When our spraying drone is packed for the road, each propeller's two blades fold back along the arm and would flap about. Design something that stays on the arm and holds them, worked by hand in gloves.

The arm is a 30 mm round tube. Put z = 0 on its axis. The part sits 104 mm inboard of the rotor's axis. There the folded blades lie along the arm at 31 mm to each side, centred 58 mm up. Each is about 49 mm wide and 4 thick, and weighs a few tens of grams. In flight the blades sweep over the same spot, so nothing may stand higher than 45 mm. Expect sun, pesticide, dust and rinsing. 6,000 a year.

Rubber does the whole job here: it grips the tube, stretches to the blades and springs back out of the rotor's way. EPDM stands sun and water, and one pressed piece has nothing to lose in a field.

A sleeve 44 mm long and 3.5 mm thick is stretched on the tube, and grips without a fastener. A bore of 29.6 mm couldn't be trusted to: it would stretch the rubber by only 1.4%, and a moulded bore of this size varies by about 0.4 mm either way. A loose sleeve can turn on the tube and bring the ball up to 48 mm, 3 over the limit. So the bore is 28 mm, which stretches by 7%, and by 5.6% at its widest. On the tube the sleeve swells and lifts the ring by 0.8 mm. Above it stands a level ring of 2.8 mm cord, 70 mm across, carried by a stay at each end of the sleeve. The ring's two free halves reach out to the sides, toward the blades.

To stow, each half is pulled up round a blade, and a 6 mm ball on one half hooks through the other. Released, the ring returns to about 31 mm above the axis. The ball's top is then at about 34 mm, 11 below the limit.

The part in FreeCAD (millimetres):

```python
"""Blade keeper. A rubber sleeve on the tube. Each half of its ring is stretched round a folded blade, and the toggle on one hooks through the other."""

import FreeCAD as App
import Part
from FreeCAD import Vector

TUBE_D = 30
KEEPER_L = 44
KEEPER_BORE = 28  # as moulded: the tube stretches it by 7%, so that the sleeve can't turn
KEEPER_WALL = 2.5  # beyond TUBE_D; the smaller bore adds 1
KEEPER_RING = 70
KEEPER_CORD = 2.8
KEEPER_Z = 30
KEEPER_TOGGLE = 6

ring, top = KEEPER_RING / 2 - KEEPER_CORD / 2, TUBE_D / 2 + KEEPER_WALL


def cylinder_x(radius):
    cylinder = Part.makeCylinder(radius, KEEPER_L, Vector(0, 0, -KEEPER_L / 2))
    return cylinder.rotated(Vector(0, 0, 0), Vector(0, 1, 0), 90)


sleeve = cylinder_x(top)
cord = Part.makeTorus(ring, KEEPER_CORD / 2, Vector(0, 0, KEEPER_Z))
toggle = Part.makeSphere(KEEPER_TOGGLE / 2, Vector(0, ring, KEEPER_Z))

points = [
    (KEEPER_L / 2 - 8, top - 1),
    (KEEPER_L / 2 - 1, top - 1),
    (ring, KEEPER_Z - 0.6),
    (ring, KEEPER_Z + 0.6),
    (ring - 2, KEEPER_Z + 0.6),
]
profile = [Vector(x, -KEEPER_CORD / 2, z) for x, z in points]
stay = Part.Face(Part.makePolygon(profile + profile[:1])).extrude(Vector(0, KEEPER_CORD, 0))
stays = [stay, stay.mirror(Vector(0, 0, 0), Vector(1, 0, 0))]

keeper = sleeve.multiFuse([cord, toggle] + stays)
keeper = keeper.cut(cylinder_x(KEEPER_BORE / 2)).removeSplitter()

result = keeper
Part.show(result)
```
